This is the lower half of a quadcopter's hull, flown outdoors in dry weather. Sizes count from the centre between the motors, at the height of the arms; x points forward.

- An upper half meets it at that height, held by four M3 screws at (±82, ±50). A nose cap begins at x = 121.
- Four arm sockets, 18.4 across, run at 48° to the long axis towards (±159, ±159).
- A flat frame plate lies inside, its underside 13 below the datum.
- Two 16 mm legs lean outward 21.5°; their upper ends lie at (0, ±57.6), 17.7 below. Metal spigots with heads 34 x 12 hold them and go in from inside.
- A battery bay hangs 23.5 below on M3 screws at x = -27 and 30, y = ±31.
- A camera unit hangs below at x = 100.5 and goes on and off whole; its upper end, with a 34 mm square plate, passes through the shell's floor.
- Two antenna masts hinge on 2 mm pins along x, at y = ±64.6, 8.3 below.
- Landing: 60 N sideways at one leg's foot.
- 150 a year.

At 150 a year a mould for this shape does not pay, so it is printed in PA12 powder, open side up. The wall is 1.6 mm, and the arm and leg roots flow out of it.

The landing load decides the inside. A block 38 mm long surrounds each spigot's head and joins the hull's wall. On each side an 8 mm beam runs along the block's inner face to two of the bay's screws, and two ribs, 6 wide and 9 high, cross the belly from beam to beam. A sideways push on one leg thus reaches both sides and the bay.

Each leg slides into a 16.3 mm seat with a lead-in. The camera unit's plate passes a 35 mm square opening. The hinge pins go in from inside, along the wall. Four tabs rise 3 mm above the joint and locate the upper half. Slots in tail and belly let cooling air through.

The part in CadQuery (millimetres):

```python
"""Lower shell. Heights count from the ground under the legs; the brief's datum, the height of the arms, lies at z = 171."""

import math
import cadquery as cq

DIAGONAL, ARM_Z, ARM_ANGLE = 450, 171, 48
MOTOR_XY = DIAGONAL / 2 / math.sqrt(2)
CORNERS = [(1, -1), (-1, 1), (1, 1), (-1, -1)]  # the first two rotors turn anticlockwise
TUBE_D = 16
BOND, LEAD_IN = 0.3, 0.4  # play of a printed seat and the chamfer at its mouth
PIN_HOLE = 2 + BOND
SPRING_FIT = 1.95  # hole that grips a slotted spring pin of 2
COLLAR_AT = 81.5
COLLAR_L = 21.5
SOCKET_NECK = 18.4
BLOCK_H = 22
STUB_AT, STUB_D, STUB_BLEND = COLLAR_AT + COLLAR_L + 0.6, 20.8, 14
HULL = [(-118, 48, 160, 191), (-116, 53, 156.5, 194), (-111, 58, 153, 197.5), (-102, 62.5, 150.5, 201), (-85, 66, 148.5, 204.5), (-60, 67, 148, 207),
        (-30, 67, 148, 207), (0, 67, 148, 207), (30, 67, 148, 207), (60, 67, 148, 207), (85, 66, 148.5, 206.5), (105, 64, 150, 204.5),
        (117, 61.5, 152, 201), (125, 58, 155, 198), (129, 54.5, 157.5, 195), (130.5, 51.5, 159, 193)]
FULLNESS, WALL, NOSE_X, NOSE_SPLIT, NOSE_LOW = 5, 1.6, HULL[-1][0], 121, 157
TAIL_VENT, TAIL_VENT_PITCH, TAIL_VENT_Z, BELLY_VENT_X = (20, 2.6), 25, (163.5, 168), (-91, -82, -73)  # air for the radio
CHIN = [(134.5, 76, 120.5, 25), (160, 64, 130.2, 32)]  # z, back, front, half width
POSTS, POST_D, POST_FOOT, TAB_X = [(x * 82, y * 50) for x, y in CORNERS], 8.6, 144, 30
SKID_Y = 114
CAP_D = 20
LEG_ANGLE = 21.5
SKID_Z = CAP_D / 2
LEG_MOUTH = 135.5
LEG_END = 154
LEG_SOCKET_D = 19.4
LEG_BLEND = 7
PEG_HEAD = 34
PEG_FLATS = (-7.5, 4.5)
LEG_BLOCK = [(34, 149), (46, 149.6), (57, 151.4), (62.4, 154.6), (65.4, 159.2), (62, 159.2)]  # y, z: the block round the spigot's head ends within the hull's wall and the hinge's boss
BELLY_RIB, BELLY_RIB_PITCH, BELLY_BEAM = 6, 16, 8  # two ribs tie the leg blocks across the belly, and a beam ties each to two of the bay's screws
FACE_Y, BRACKET_W, BRACKET_LOW, BRACKET_TOP = 67.3, 29, 160, 195.5
PAD_Y = 63.2
MAST_MOUTH = (86.7, 192.7)
MAST_ANGLE = 41.5
KNUCKLE_R = 2.7
HINGE_PIN_L = 16
HINGE_BOSS = (4.6, 43)
PIVOT = (FACE_Y - KNUCKLE_R, BRACKET_LOW + KNUCKLE_R)
PLATE_T = 2
LOWER_Z = ARM_Z - BLOCK_H / 2 - PLATE_T
CLEAR_M3 = 3.4
BAY_TOP = 147.5
BAY_SCREW_X, BAY_SCREW_Y = (-27, 30), 31
BAY_SCREWS = [(x, y) for x in BAY_SCREW_X for y in (-BAY_SCREW_Y, BAY_SCREW_Y)]
GIMBAL_X = 100.5
GIMBAL_PLATE_S = 34
UP = (True, True, False)
FLIP = cq.Location((0, 0, 0), (1, 0, 0), 180)
ALONG_X = cq.Location((0, 0, 0), (0, 1, 0), 90)  # turns a piece's z onto x


def polar(radius, angle):
    return radius * math.cos(math.radians(angle)), radius * math.sin(math.radians(angle))


def seat(d, depth):
    """What is cut away for a round seat that runs along +z from its mouth, with a lead-in."""
    return (
        cq.Workplane("XZ")
        .polyline([(0, 0), (d / 2 + LEAD_IN, 0), (d / 2, LEAD_IN), (d / 2, depth), (0, depth)])
        .close()
        .revolve(360, (0, 0, 0), (0, 1, 0))
    )


def cylinders(places, radius, height, centered=True):
    return cq.Workplane("XY").pushPoints(places).cylinder(height, radius, centered=centered)


def copies(places, piece):
    return cq.Workplane("XY").pushPoints(places).eachpoint(lambda loc: piece.val().moved(loc), True)


ARMS = [
    cq.Location(
        (x * MOTOR_XY, y * MOTOR_XY, ARM_Z),
        (0, 0, 1),
        math.degrees(math.atan2(-y * polar(1, ARM_ANGLE)[1], -x * polar(1, ARM_ANGLE)[0])),
    )
    for x, y in CORNERS
]
SIDES = [cq.Location((0, 0, 0), (0, 0, 1), angle) for angle in (0, 180)]  # left, right
LEGS = [side * cq.Location((0, SKID_Y, SKID_Z), (1, 0, 0), LEG_ANGLE) for side in SIDES]
SHOULDERS = [leg * cq.Location((0, 0, LEG_END)) for leg in LEGS]
MAST = cq.Location((0, *MAST_MOUTH), (1, 0, 0), MAST_ANGLE - 90)  # z runs up the mast from the mouth of its root
HINGES = [side * cq.Location((0, *PIVOT)) * ALONG_X for side in SIDES]


def hull_section(x, half, low, top, count=36):
    """A superellipse across X, widest at the height of the arms."""
    full = lambda v: math.copysign(abs(v) ** (2 / FULLNESS), v)
    turns = [polar(1, k / 2 - 90) for k in range(721)]
    fine = [cq.Vector(x, half * full(c), ARM_Z + (top - ARM_Z if s > 0 else ARM_Z - low) * full(s)) for c, s in turns]
    run = [0]
    for a, b in zip(fine, fine[1:]):
        run.append(run[-1] + (b - a).Length)
    points, i = [], 0
    for k in range(count):
        s = run[-1] * k / count
        while run[i + 1] <= s:
            i += 1
        points.append(fine[i] + (fine[i + 1] - fine[i]) * ((s - run[i]) / (run[i + 1] - run[i])))
    return cq.Wire.assembleEdges([cq.Edge.makeSpline(points, periodic=True, parameters=list(range(count + 1)))])


def hull_body(inset=0):
    middle, reach = (HULL[0][0] + NOSE_X) / 2, (NOSE_X - HULL[0][0]) / 2
    return cq.Solid.makeLoft([hull_section(x - inset * (x - middle) / reach, half - inset, low + inset, top - inset) for x, half, low, top in HULL])


def chin_body(inset=0):
    sections = []
    for (z, back, front, half), lift in zip(CHIN, (inset, 2 * inset)):
        section = (
            cq.Sketch()
            .rect(front - back - 2 * inset + lift * 0.5, 2 * (half - inset) + lift * 0.4)
            .vertices()
            .fillet(6 - inset)
        )
        sections.append(section.moved(cq.Location(((back + front) / 2, 0, z + lift))))
    return cq.Workplane("XY").placeSketch(*sections).loft().faces("<Z").edges().fillet(3 - inset)


def hull_skin():
    """The hollow skin from which the shell is cut."""
    skin = cq.Workplane(obj=hull_body()).union(
        cylinders([arm * cq.Location((STUB_AT, 0, 0)) * ALONG_X for arm in ARMS], STUB_D / 2, 50, UP)
    )
    skin = skin.edges("%BSPLINE").filter(lambda e: 50 < abs(e.Center().x) < 100).fillet(STUB_BLEND)
    skin = skin.union(
        cylinders([leg * cq.Location((0, 0, LEG_MOUTH), (0, 0, 1), -90) for leg in LEGS], LEG_SOCKET_D / 2, 34, UP)
    )
    skin = (
        skin.edges("%BSPLINE")
        .filter(lambda e: abs(e.Center().x) < 15 and abs(e.Center().y) > 40)
        .fillet(LEG_BLEND)
    )
    skin = skin.union(chin_body()).cut(hull_body(WALL)).cut(chin_body(WALL))
    skin = skin.cut(
        cylinders([arm * cq.Location((STUB_AT - 1, 0, 0)) * ALONG_X for arm in ARMS], SOCKET_NECK / 2 + 0.2, 48, UP)
    )
    # backing of the mast brackets
    backing = (
        cq.Workplane("XY")
        .pushPoints([(0, s * (PAD_Y + 2.5), (BRACKET_LOW + BRACKET_TOP) / 2) for s in (1, -1)])
        .box(BRACKET_W + 4, 10, BRACKET_TOP - BRACKET_LOW + 4)
        .union(cylinders(HINGES, *HINGE_BOSS))
        .intersect(cq.Workplane(obj=hull_body(WALL / 2)))
    )
    bracket_seats = (
        cq.Workplane("XY")
        .pushPoints([(0, s * (PAD_Y + 5), BRACKET_LOW - BOND) for s in (1, -1)])
        .box(BRACKET_W + 2 * BOND, 10, BRACKET_TOP - BRACKET_LOW + BOND, centered=UP)
    )
    return (
        skin.union(backing)
        .cut(bracket_seats)
        .cut(cylinders(HINGES, KNUCKLE_R + BOND + 0.1, BRACKET_W + 2 * BOND))
        .cut(cylinders([side * MAST * cq.Location((0, 0, -32)) for side in SIDES], 2, 22))  # way of the antenna cables
    )


def spigot_head(play=0):
    return (
        cq.Workplane("XY")
        .circle(PEG_HEAD / 2 + play)
        .extrude(20)
        .intersect(
            cq.Workplane("XY")
            .center(0, sum(PEG_FLATS) / 2)
            .rect(2 * PEG_HEAD, PEG_FLATS[1] - PEG_FLATS[0] + 2 * play)
            .extrude(20)
        )
    )


shell = (
    hull_skin()
    .cut(cq.Workplane("XY", origin=(0, 0, ARM_Z)).rect(400, 400).extrude(60))
    .cut(cq.Workplane("XY").box(20, 160, 60, centered=False).translate((NOSE_SPLIT, -80, NOSE_LOW)))
)

# leg blocks and the tabs that locate the upper shell
leg_block = (
    cq.Workplane("YZ")
    .polyline([*LEG_BLOCK, (LEG_BLOCK[-1][0], LOWER_Z), (LEG_BLOCK[0][0], LOWER_Z)])
    .close()
    .extrude(PEG_HEAD / 2 + 2, both=True)
)
shell = shell.union(leg_block).union(leg_block.rotate((0, 0, 0), (0, 0, 1), 180))
for x in (-TAB_X, TAB_X):
    tab = (
        cq.Workplane("YZ", origin=(x, 0, 0))
        .polyline([(66, 164), (66, ARM_Z - 0.4), (65.1, ARM_Z - 0.4), (65.1, ARM_Z + 3), (63.7, ARM_Z + 3), (63.7, 166)])
        .close()
        .extrude(9, both=True)
    )
    shell = shell.union(tab).union(tab.rotate((0, 0, 0), (0, 0, 1), 180))

# ribs and beams take the legs' side loads
shell = shell.union(
    cq.Workplane("XY", origin=(0, 0, LOWER_Z))
    .rarray(BELLY_RIB_PITCH, 1, 2, 1)
    .rect(BELLY_RIB, 2 * BAY_SCREW_Y)
    .extrude(LEG_BLOCK[0][1] - LOWER_Z)
    .pushPoints([(sum(BAY_SCREW_X) / 2, y) for y in (-BAY_SCREW_Y, BAY_SCREW_Y)])
    .rect(BAY_SCREW_X[1] - BAY_SCREW_X[0], BELLY_BEAM)
    .extrude(LEG_BLOCK[0][1] - LOWER_Z)
)
shell = shell.union(
    cq.Workplane("XY", origin=(0, 0, BAY_TOP)).pushPoints(BAY_SCREWS).circle(4.5).extrude(LOWER_Z - BAY_TOP)
)
shell = shell.cut(
    cq.Workplane("XY", origin=(0, 0, BAY_TOP)).pushPoints(BAY_SCREWS).circle(CLEAR_M3 / 2).extrude(LOWER_Z - BAY_TOP)
)

post = (
    cq.Workplane("XZ")
    .polyline([(0, 0), (5.5, 0), (8, 8.5), (POST_D / 2 + 0.3, 10), (POST_D / 2 + 0.3, ARM_Z - POST_FOOT), (0, ARM_Z - POST_FOOT)])
    .close()
    .revolve(360, (0, 0, 0), (0, 1, 0))
    .faces("<Z")
    .edges()
    .fillet(1)
)
shell = shell.union(copies([cq.Location((x, y, POST_FOOT)) for x, y in POSTS], post)).cut(
    cq.Workplane("XY", origin=(0, 0, POST_FOOT))
    .pushPoints(POSTS)
    .circle(3.2)
    .extrude(ARM_Z - 3 - POST_FOOT)
    .pushPoints(POSTS)
    .circle(CLEAR_M3 / 2)
    .extrude(ARM_Z - POST_FOOT)
)

# the leg's spigot drops in from inside
shell = shell.cut(copies([shoulder * cq.Location((0, 0, -BOND / 2)) for shoulder in SHOULDERS], spigot_head(BOND / 2)))

# the hinge pins go in from inside, along the wall
shell = shell.cut(cylinders(HINGES, SPRING_FIT / 2, HINGE_BOSS[1]))
pin_ways = [hinge * turn * cq.Location((0, 0, HINGE_BOSS[1] / 2)) for hinge in HINGES for turn in (cq.Location(), FLIP)]
shell = shell.cut(cylinders(pin_ways, PIN_HOLE / 2 + 0.1, HINGE_PIN_L + 1, UP))

shell = shell.cut(
    copies([leg * cq.Location((0, 0, LEG_MOUTH)) for leg in LEGS], seat(TUBE_D + BOND, LEG_END - LEG_MOUTH + 16))
)

# the gimbal goes in and out whole
shell = shell.cut(
    cq.Workplane("XY", origin=(GIMBAL_X, 0, CHIN[0][0]))
    .rect(GIMBAL_PLATE_S + 1, GIMBAL_PLATE_S + 1)
    .extrude(WALL + 2)
    .edges("|Z")
    .fillet(4.5)
)
shell = shell.cut(
    cq.Workplane("YZ", origin=(HULL[0][0], 0, 0))
    .pushPoints([(y * TAIL_VENT_PITCH, z) for y in (-1, 0, 1) for z in TAIL_VENT_Z])
    .slot2D(*TAIL_VENT)
    .extrude(3)
)
shell = shell.cut(
    cq.Workplane("XY", origin=(0, 0, BAY_TOP))
    .pushPoints([(x, s * TAIL_VENT_PITCH / 2) for x in BELLY_VENT_X for s in (-1, 1)])
    .slot2D(*TAIL_VENT, 90)
    .extrude(6)
)

# way of the battery leads
shell = shell.cut(
    cq.Workplane("XY", origin=(54, 0, BAY_TOP - 1)).rect(14, 30).extrude(6).edges("|Z").fillet(4)
)

result = shell
```
